A robot wrist tilts about one axis. This part closes one side of the wrist, holds a gear shaft on that axis and acts as the wrist's second pivot. z runs along the axis from the wrist centre.

- Wrist housing: face at z = 43 with its shim, 64 mm H7 bore, six M3 threads on a 74 mm circle, 85 mm recess up to z = 49.
- Fork cheek: from z = 50 to 62. Its bearing, 25 x 37 x 7, starts at z = 51.
- Gear shaft: bearings 12 x 21 x 5 at z = 34 to 39 and 10 x 19 x 5 at z = 57 to 62, both sealed (2RS) and tight on the shaft. A wave washer, 1.6 mm fitted, loads the outer one. The gear's back is at z = 32.
- End stop: a 13 mm pin at radius 29, 8 mm proud of z = 49, held by an M4 screw. It stands on the tool's side, midway between two of the M3 threads. It meets its buffers with up to 44 N m.
- Grease inside. 400 a year.

Everything here is round about one axis, so I turn it in one piece and then drill it. The bearing bores open at opposite ends with only a 15 mm hole between them, so the turning takes two clampings. The first cuts the outer journal, the bore inside it and the flange's rim; the second grips that rim in soft jaws bored in place. That keeps the two bearing bores, the 64 mm pilot and the outer journal in line to about 0.02 mm.

The stop sets the material. 44 N m at 29 mm is 1.5 kN on the pin. In a 4 mm deep pocket that gives roughly 300 MPa at the edge if the screw carried none of it. 7075-T6 bears that; 6061 would be at its yield.

Because the inner rings are tight on the shaft, the outer rings must slide: the bores are 21.02 and 19.02 mm. The wave washer sits on a shoulder at z = 55.4 and takes up the play. The 25.01 mm journal is a light press in the cheek's bearing.

The flange is 84 mm across and 6 mm thick, with the six screw heads sunk 3.5 mm so that they stay clear of the cheek.

The part in build123d (millimetres):

```python
"""Pinion carrier."""

import math
from collections import namedtuple
from build123d import *

LEAD_IN = 0.5
PILOT_PLAY = 0.03
PITCH = {3: 0.5, 4: 0.7, 5: 0.8, 6: 1, 8: 1.25, 10: 1, 12: 1.75}
CLEARANCE = {3: 3.4, 4: 4.5, 5: 5.5, 6: 6.6, 8: 9, 12: 13.5}
CHEEK_IN = 50
CHEEK_OUT = 62
WRIST_HALF = 49
CARRIER_D, CARRIER_Y, CARRIER_PILOT, CARRIER_NOSE = 84, 43, 64, 34
STOP_R = 29
STOP_PIN = 13
STOP_SINK = 4
BEARING_6805, BEARING_6801, BEARING_6800 = (25, 28.8, 37, 7), (12, 14.9, 21, 5), (10, 12.9, 19, 5)  # bore, between the rings, outside, width
BEARING_SLIDE, WAVE_WASHER = 0.02, (14.8, 18.8, 0.25, 1.6)


def polar(radius, degrees):
    return radius * math.cos(math.radians(degrees)), radius * math.sin(math.radians(degrees))


def ring(circle, count, start=0):
    """Points on a bolt circle."""
    return [polar(circle / 2, start + 360 * k / count) for k in range(count)]


def level(z, way=1, x=0, y=0):
    """A plane across z, looking up or down."""
    return Plane((x, y, z), x_dir=(1, 0, 0), z_dir=(0, 0, way))


def polygon(*points):
    return Face(Wire.make_polygon(points))


def turned(plane, *profile):
    """A profile of (radius, height) points, revolved about the plane's normal."""
    return Solid.revolve(plane * (Plane.XZ * polygon(*profile)), 360, Axis(plane.origin, plane.z_dir))


def half_section(*profile):
    """A half section of (radius, height) points, ready to revolve about z."""
    return Plane.XZ * polygon(*profile)


Holes = namedtuple("Holes", "plane points d depth kind through", defaults=[False])


def core_depth(holes):
    return holes.depth + 3 * PITCH[holes.d]


def drill(*patterns):
    """Cuts patterns of holes from the piece that is being built."""
    for h in patterns:
        r = h.d / 2
        mouth = [(r + LEAD_IN, 0), (r, -LEAD_IN)] if h.kind == "seat" else [(r, 0)]
        floor = [(0, -h.depth)]
        if h.kind == "tap" and not h.through:
            core = (h.d - PITCH[h.d]) / 2
            floor = [(core, -h.depth), (core, -core_depth(h)), (0, -core_depth(h) - core * math.tan(math.radians(20)))]
        cutter = turned(Plane.XY, (0, 0), *mouth, (r, -h.depth), *floor)
        add([h.plane.location * Pos(*p) * cutter for p in h.points], mode=Mode.SUBTRACT, clean=False)


CARRIER_SCREWS = ring(CARRIER_D - 10, 6, 30)
CARRIER_HOLES = {"screws": Holes(level(WRIST_HALF), CARRIER_SCREWS, CLEARANCE[3], WRIST_HALF - CARRIER_Y, "drill", True),
                 "screw heads": Holes(level(WRIST_HALF), CARRIER_SCREWS, 6, 3.5, "sink"),
                 "stop pin": Holes(level(WRIST_HALF), [(STOP_R, 0)], STOP_PIN, STOP_SINK, "sink"),
                 "stop screw": Holes(level(WRIST_HALF - STOP_SINK), [(STOP_R, 0)], 4, 6, "tap", True)}
NEAR_SHOULDER, FAR_SHOULDER = CARRIER_NOSE + BEARING_6801[3], CHEEK_OUT - BEARING_6800[3]
WASHER_SEAT = FAR_SHOULDER - WAVE_WASHER[3]


def lathe_section(outside, bore):
    return half_section(*outside, *(bore[::-1] or [(0, outside[-1][1]), (0, outside[0][1])]))


def carrier_profile():
    """z along the wrist's tilt axis, from the wrist centre."""
    pilot, rim, journal = (CARRIER_PILOT - PILOT_PLAY) / 2, CARRIER_D / 2, (BEARING_6805[0] + 0.01) / 2
    near, far, bore = (BEARING_6801[2] + BEARING_SLIDE) / 2, (BEARING_6800[2] + BEARING_SLIDE) / 2, 7.5
    return ([(14.5, CARRIER_NOSE), (15, CARRIER_NOSE + 0.5), (15, CARRIER_Y - 4), (pilot - 0.5, CARRIER_Y - 4), (pilot, CARRIER_Y - 3.5), (pilot, CARRIER_Y), (rim, CARRIER_Y), (rim, WRIST_HALF),
             (14, WRIST_HALF), (14, CHEEK_IN + 1), (journal, CHEEK_IN + 1), (journal, CHEEK_OUT - 0.5), (journal - 0.5, CHEEK_OUT)],
            [(near + 0.3, CARRIER_NOSE), (near, CARRIER_NOSE + 0.3), (near, NEAR_SHOULDER), (9, NEAR_SHOULDER), (9, NEAR_SHOULDER + 1), (bore, NEAR_SHOULDER + 1),
             (bore, WASHER_SEAT), (far, WASHER_SEAT), (far, CHEEK_OUT - 0.3), (far + 0.3, CHEEK_OUT)])


with BuildPart() as p:
    revolve(lathe_section(*carrier_profile()), Axis.Z)
    drill(*CARRIER_HOLES.values())

result = p.part
```
